Inside a mower's dry, sealed housing, a small upright gearmotor sets the cutting height. This part holds it. Take the motor's shaft as origin and its front face as height 0. The motor weighs 75 g, has a 7 mm boss 2 mm high, and two M3 holes at x ±8.5. Two plastic bosses for 2.9 mm screws end at height 0, at x ±31. Columns 8.2 mm across stand at (±34, 15), and another part begins 3 mm above the motor's face: its walls stand at x ±24.3 to ±27.3, and its feet on the columns. Between the walls a carriage comes down to height 5. The motor gives about 0.1 N m, and its coupling passes on no thrust. Allow for jolts of 10 g. We build 3,000 a year.

All fixing faces lie in one plane, so a flat plate does the job, with the motor hanging below it. Laser cutting needs no die at 3,000 a year. Galvanised sheet is enough in a dry housing, even with bare cut edges, and tumbling takes off the burr.

The plate is 74 × 20 mm. The width leaves 0.9 mm to the columns. At 1.9 mm thick it stays 1.1 mm below the part above. The screw heads are 2.4 mm high and rise to 4.3 mm: those on the motor stay 0.7 mm under the carriage, and the outer two pass 0.9 mm outside the walls. A 10 g jolt on the motor is 7.4 N in the middle of a 62 mm span; across the section through the centre hole that gives 15 MPa. The 7.2 mm centre hole locates the motor's boss, and four 3.4 mm holes take the screws.

The part in build123d (millimetres):

```python
"""Motor plate."""

from build123d import *

SMALL_CLEAR = 3.4
SMALL_MOTOR_PCD = 17
MOTOR_PLATE = (74, 20, 1.9)
MOTOR_PLATE_SCREWS = 31


def flipped(points):
    return [(-p[0], *p[1:]) for p in points]


def pairs(points):
    return [*points, *flipped(points)]


MOTOR_PLATE_HOLES = [(0, 0, 7.2), *pairs([(SMALL_MOTOR_PCD / 2, 0, SMALL_CLEAR), (MOTOR_PLATE_SCREWS, 0, SMALL_CLEAR)])]

with BuildPart() as plate:
    with BuildSketch():
        RectangleRounded(*MOTOR_PLATE[:2], 5)
        for x, y, d in MOTOR_PLATE_HOLES:
            with Locations((x, y)):
                Circle(d / 2, mode=Mode.SUBTRACT)
    extrude(amount=MOTOR_PLATE[2])

result = plate.part
```
